A robotic mower has eight push switches on a board under its console. This part covers them, closes the console's window against rain and hose water, and passes on finger pressure.

Datum: the board's top face is z = 0, with x and y from the window's middle.

- Window: 52.8 mm in x, 96.8 mm in y, with fully round ends. The console's underside is at z = 6.9 and its top at z = 9.4.
- Switch tops: z = 5.1, at (0, 0), (±15, 0), (0, ±15), (±9, 35) and (0, -35).
- A status light at (0, 27) must show through.
- Screw bosses 6.6 mm across, between board and console, stand at (±32, ±18) and (±21, ±46.5).
- The keys must be found by touch, and the surface should end level with the console.
- Sun, rain and grass juice; 30,000 a year.

One silicone mat does the sealing and the springing, so no separate keys or gaskets are needed. It is pressed and cured in a two-part mould.

- The flange is 56.8 x 100.8 mm, which just clears the screw bosses. It is 7.7 mm high in a 6.9 mm gap, so board and console squeeze it by a tenth and seal the window all round.
- The raised middle is 52 x 96 mm, 0.4 mm clear of the window on each side, and ends level at z = 9.4.
- Inside the rim the mat is hollowed to a 2 mm skin that bends under a finger.
- Under each key a 4 mm stud ends at z = 6.0. The 0.9 mm gap keeps the squeezed mat from resting on a switch.
- Each key stands 0.6 mm proud, and a low ring round the middle five guides the finger.
- Over the light the skin is thinned to 0.8 mm so that it glows through without a hole.

The mat breathes through a groove 2 mm wide and 1 mm deep, right across the flange's foot at one end. Without it the flange would also seal on the board. Cooled from 20 to 0 °C, the 28 cm³ of air under the mat shrinks by 7%, or 1.9 cm³. That would draw the 39 cm² skin in by 0.5 mm on average and about 1 mm in the middle, so the middle stud would use up its 0.9 mm gap and rest on its switch; in hot sun the skin would bulge above the console instead. Through the groove air passes into the console, which breathes past the unsealed socket of its lead to the chassis's vent, and the flange's top still seals the window.

The model, in CadQuery:

```python
"""Keypad. A silicone mat in the console's window, its flange squeezed by a tenth; z = 0 is the top of the keypad board."""

from math import radians, tan
import cadquery as cq

WALL = 2.5
DRAFT = 1.0
CONSOLE_Z = 239
KEYPAD_X, KEYPAD_SIZE = 107, (96, 52)
KEYS = [(0, 0), (15, 0), (-15, 0), (0, 15), (0, -15), (9, 35), (-9, 35), (0, -35)]
BOARD_T = 1.6
KEY_BOARD_AT = (KEYPAD_X, 0, 228)


def keypad_plan(grow, root, tip):
    """The keypad's outline raised from the height root to the height tip, narrowing on the way."""
    plane = cq.Plane(origin=(0, 0, root), xDir=(0, 1, 0), normal=(0, 0, tip - root))
    return (
        cq.Workplane(plane)
        .slot2D(KEYPAD_SIZE[0] + 2 * grow, KEYPAD_SIZE[1] + 2 * grow)
        .extrude(abs(tip - root), taper=DRAFT)
    )


def cones(at, bottom, top, r_bottom, r_top):
    """Upright truncated cones between two heights."""
    cone = cq.Solid.makeCone(r_bottom, r_top, top - bottom)
    return (
        cq.Workplane("XY", origin=(0, 0, bottom))
        .pushPoints(at)
        .eachpoint(lambda loc: cone.moved(loc), True)
    )


SWITCH_H, STATUS_LIGHT = 5.1, (0, 27)

top = CONSOLE_Z - KEY_BOARD_AT[2] - BOARD_T

keypad = (
    keypad_plan(2.4, top - WALL + 0.8, 0)
    .union(keypad_plan(0, top - WALL, top))
    .cut(keypad_plan(-2, 0, top - 2))
)

# the hollow breathes into the console through this groove
groove = (
    cq.Workplane("XY", origin=(0, 48, 0))
    .placeSketch(cq.Sketch().rect(2, 8).vertices().fillet(0.3))
    .extrude(1, taper=DRAFT)
)
keypad = keypad.cut(groove)

# the status light shines through this skin
keypad = keypad.cut(cones([STATUS_LIGHT], top - 2, top - 0.8, 1.8 + 1.2 * tan(radians(5)), 1.8))

boss_tip, boss_root = SWITCH_H + 0.9, top - 1
keypad = keypad.union(
    cones(KEYS, boss_tip, boss_root, 2, 2 + (boss_root - boss_tip) * tan(radians(3)))
)

ring = (
    cq.Workplane("XZ")
    .polyline([(21, top - 0.5), (23.2, top - 0.5), (22.6, top + 0.5), (21.6, top + 0.5)])
    .close()
    .revolve(360, (0, 0), (0, 1))
)
keypad = keypad.union(ring).union(cones(KEYS, top - 0.5, top + 0.6, 5.6, 4.6))

result = keypad
```
